A toy robot's two-bladed propeller lights up and turns at 730 rpm above a child's table, and this is its upper half, which also takes the drive from a knurled 2 mm steel shaft that ends 10.5 mm above the joint with the lower half. The lower half has blades 90 mm long over both tips and 10.6 mm wide, and a hub 21 mm across; it brings a 1.7 mm screw from below at 41 mm to each side, with clamping faces 2.1 mm under the joint at the bottom of 4 mm sockets, and carries a lamp board whose top lies in the joint and is soldered to the shaft there, located by two 1.5 mm pegs that stand 0.5 mm above it, 34.5 mm to each side. The drive slips at 5 N mm when a finger stops the blades, the lamps must shine through, and 200,000 are needed a year.

Light has to come through and fingers will hit the blades, so I choose tinted clear polycarbonate: acrylic is as clear but splinters. The walls are 1.1 mm, the tips are round, and the blades' upper edges have a 2.2 mm radius.

Polycarbonate cracks when it is kept stretched. The central boss therefore has a bore of 1.99 mm, almost the shaft's size, and leaves the grip to the knurl. It holds about 8 mm of shaft; 5 N mm at 1 mm radius is only 5 N.

At each tip a post reaches 2.1 mm below the joint to the clamping face, so the screw reaches 3.8 mm into it, though the blade is only 3.2 mm high. Two more posts end in the joint and hold the lamp board down; they are bored for the pegs.

The domed hub with its little cab gives the boss its height. The piece draws straight up and down, the mould is polished, and the gate is at a blade's tip.

The part in FreeCAD (millimetres):

```python
"""Propeller cover."""

import math

import FreeCAD as App
import Part
from FreeCAD import Vector

PROP_Z, PROP_SPAN, BLADE_W, HUB_R, TOP_Z, PROP_SCREW_X = 176.5, 90, 10.6, 10.5, 190, 41
TIP_JOINT = -2.1
PROP_BOSS_Z, PROP_BOSS_BORE = 2, 1.99  # the shaft's knurl gives the grip, as PC cracks under a tighter fit
AXLE_D = 2
PROP_SHAFT_Z = (71.4, 187)
Z_AXIS = Vector(0, 0, 1)


def turned(*points):
    """A body turned about z from a curve through (radius, z) points."""
    points = [Vector(r, 0, z) for r, z in points]
    curve = Part.BSplineCurve()
    curve.interpolate(points)
    ends = Part.makePolygon([points[-1], Vector(0, 0, points[-1].z), Vector(0, 0, points[0].z), points[0]])
    return Part.Face(Part.Wire([curve.toShape()] + ends.Edges)).revolve(Vector(), Z_AXIS, 360)


def stepped(*steps, x=0):
    """A body turned about z from (z, diameter) pairs, then moved along x."""
    points = [Vector(0, 0, steps[0][0])]
    points += [Vector(d / 2, 0, z) for z, d in steps]
    points += [Vector(0, 0, steps[-1][0]), points[0]]
    body = Part.Face(Part.makePolygon(points)).revolve(Vector(), Z_AXIS, 360)
    return body.translated(Vector(x, 0, 0))


def rounded_rectangle(length, width, radius, z):
    """A closed wire at height z, centred on the z axis."""
    x, y = length / 2 - radius, width / 2 - radius
    corners = [(x, y, 0), (-x, y, 90), (-x, -y, 180), (x, -y, 270)]
    arcs = [Part.makeCircle(radius, Vector(cx, cy, z), Z_AXIS, a, a + 90) for cx, cy, a in corners]
    edges = []
    for arc, after in zip(arcs, arcs[1:] + arcs[:1]):
        edges += [arc, Part.makeLine(arc.Vertexes[-1].Point, after.Vertexes[0].Point)]
    return Part.Wire(edges)


def fillet_top(shape, radius, z):
    """Round the edges that lie at height z."""
    return shape.makeFillet(radius, [e for e in shape.Edges if abs(e.CenterOfMass.z - z) < 0.001])


def propeller_form(inset):
    """The cover: two blades and a hub, from the plane in which it meets the base."""
    r = BLADE_W / 2 - inset
    x = PROP_SPAN / 2 - inset - r
    slot = Part.Wire([
        Part.makeLine(Vector(-x, -r, -inset), Vector(x, -r, -inset)),
        Part.makeCircle(r, Vector(x, 0, -inset), Z_AXIS, -90, 90),
        Part.makeLine(Vector(x, r, -inset), Vector(-x, r, -inset)),
        Part.makeCircle(r, Vector(-x, 0, -inset), Z_AXIS, 90, 270),
    ])
    blades = Part.Face(slot).extrude(Vector(0, 0, 3.2))
    blades = fillet_top(blades, 2.2 - inset, 3.2 - inset)
    top = TOP_Z - PROP_Z - inset
    hub = turned((HUB_R - inset, -inset), (HUB_R - 0.5 - inset, 4.5), (8.4 - inset, 9 - inset / 2), (5 - inset / 2, top - 1.1), (1, top))
    return blades.fuse(hub).removeSplitter()


def propeller_cab(inset):
    """The little cab on the hub."""
    length, width, radius = 10.4 - 2 * inset, 22.6 - 2 * inset, 4 - inset
    height = 10.6
    taper = height * math.tan(math.radians(4))
    cab = Part.makeLoft([
        rounded_rectangle(length, width, radius, -inset),
        rounded_rectangle(length - 2 * taper, width - 2 * taper, radius - taper, height - inset),
    ], True, True)
    return fillet_top(cab, 2 - inset, height - inset)


STRIP_PEG_X = 34.5

cover = propeller_form(0).fuse(propeller_cab(0)).removeSplitter()
cover = cover.cut(propeller_form(1.1).fuse(propeller_cab(1.1)).removeSplitter())
# the boss that is pressed home on the shaft's knurl
cover = cover.fuse(stepped((PROP_BOSS_Z, 5), (TOP_Z - PROP_Z - 1.1, 5.2))).removeSplitter()
cover = cover.cut(stepped((PROP_BOSS_Z - 0.1, AXLE_D + 0.7), (PROP_BOSS_Z + 0.4, PROP_BOSS_BORE), (PROP_SHAFT_Z[1] - PROP_Z, PROP_BOSS_BORE)))
for way in (-1, 1):
    cover = cover.fuse(stepped((TIP_JOINT, 3.8), (2.6, 4), x=way * PROP_SCREW_X))
    cover = cover.cut(stepped((TIP_JOINT - 0.1, 1.42), (2.2, 1.32), x=way * PROP_SCREW_X))
    cover = cover.fuse(stepped((0, 3.7), (2.6, 3.8), x=way * STRIP_PEG_X))  # posts that clamp the lamp strip
    cover = cover.cut(stepped((-0.1, 1.7), (2, 1.6), x=way * STRIP_PEG_X))

result = cover.removeSplitter()
Part.show(result)
```
